In a drone's rotor motor the propeller pulls the hardened shaft upward with up to about 6 N, and something at the shaft's lower end must pass that pull to the lower bearing. The shaft is 2.99 mm across, with a 0.3 mm chamfer, and ends 1.7 mm below the bearing; the inner ring is 4.4 mm across, and the shield around it lies 0.15 mm back out to 7.2 mm. The floor is 2 mm below the bearing, with a well 6.4 mm wide; the piece turns at up to 9,000 rpm, must also clamp the inner rings of both bearings and the spacer between them, without play, against the motor's cap, which is pressed onto the shaft above them, and 120,000 are needed a year.

There is no length for a nut in 2 mm. A clip 0.5 mm thick would just find room, but it has play in its groove and can't clamp the inner rings, so a plain ring is pressed onto the shaft. Pushed up until it meets the inner ring, it takes out all play in the same stroke.

The ring is turned from free-cutting brass and reamed to 2.97 mm, 0.02 mm under the shaft. That strains the bore by 0.7 %, past brass's yield, so the grip depends little on the last micron and the hard shaft isn't scored. A collar that has been taken off is not used again.

It is 6 mm across, which clears the well by 0.2 mm all round and stays off the bearing's outer ring. At 1.6 mm thick it leaves 0.4 mm above the floor. The edges that face the bearing have 0.15 mm chamfers, and the inner one leads the shaft in.

CAD program (CadQuery, mm):

```python
"""Shaft collar. Pressed on under the lower bearing; it carries the thrust, and clamps both inner rings and their spacer against the cap, so that no pressing goes through the balls.
z = 0 is the collar's lower face, 0.4 mm above the floor; its top meets the bearing."""

import cadquery as cq

SHAFT_GRIP = 2.97
COLLAR_D = 6
COLLAR_THICK = 1.6

collar = (
    cq.Workplane("XY")
    .circle(COLLAR_D / 2)
    .circle(SHAFT_GRIP / 2)
    .extrude(COLLAR_THICK)
    .faces(">Z")
    .edges()
    .chamfer(0.15)
)

result = collar
```
